- Job: hold a proximity sensor beside the end pivot of a lifting arm, where it detects that the arm has folded too far.
- Datum: the pivot axis, X rearward and Y up, seen from the side.
- Sensor: M12 × 1, 45 mm long, parallel to the pivot axis at X 52, Y 30. Two nuts, 17 mm across flats, clamp it and set its 2 mm sensing gap.
- Support: a 30 × 30 mm steel cross tube with 4 mm corner radii, parallel to the pivot axis. Its centre is at X 117, Y −14.
- Load: the sensor's 35 g, and a 100 N knock along its axis during service.
- Dry, dusty halls.
- 40 a year.

The sensor sits 65 mm forward of the tube and 29 mm above its top, so a flat plate standing on the tube reaches it without a bend. It is laser-cut from 5 mm S355 and welded on.

The foot is 22 mm long, just the flat between the tube's corner radii. From there a neck, 19.2 mm at its narrowest beside the foot, widens to a 12 mm radius round the sensor. The nuts measure 19.6 mm over their corners, so they bear fully on that 24 mm eye.

The hole is 12.3 mm and plain. The two nuts then set the gap, which a thread in the plate would make awkward.

A 100 N knock gives the foot 2.9 N m of bending and 6.5 N m of twist. On 22 × 5 mm that is roughly 32 MPa and 42 MPa. The neck bends harder: its narrowest section is 61 mm from the sensor, and 6.1 N m on 19.2 × 5 mm is roughly 76 MPa. S355 yields at 355 MPa, so the gap survives rough handling.

The model, in OpenSCAD:

```openscad
// Sensor lug. It stands on the cross tube, NOSE_RUNG_AT; its origin is the end pivot, TIP_AT.

$fn = 96;

TUBE_WIDE = 30;
TUBE_CORNER = 4;  // the tube's corner radius
HALF_TUBE = TUBE_WIDE / 2;
TIP_AT = [-1457, 174];
SIDE_T = 5;
NOSE_RUNG_AT = [-1340, 160];
FOLD_SENSOR_AT = [52, 30];
SENSOR_D = 12;

x = NOSE_RUNG_AT[0] - TIP_AT[0];
top = NOSE_RUNG_AT[1] - TIP_AT[1] + HALF_TUBE;
half = HALF_TUBE - TUBE_CORNER;

linear_extrude(SIDE_T)
    difference() {
        hull() {
            polygon([[x - half, top], [x + half, top], [x + half, top + 12]]);
            translate(FOLD_SENSOR_AT) circle(r = 12);
        }
        translate(FOLD_SENSOR_AT) circle(d = SENSOR_D + 0.3);
    }
```
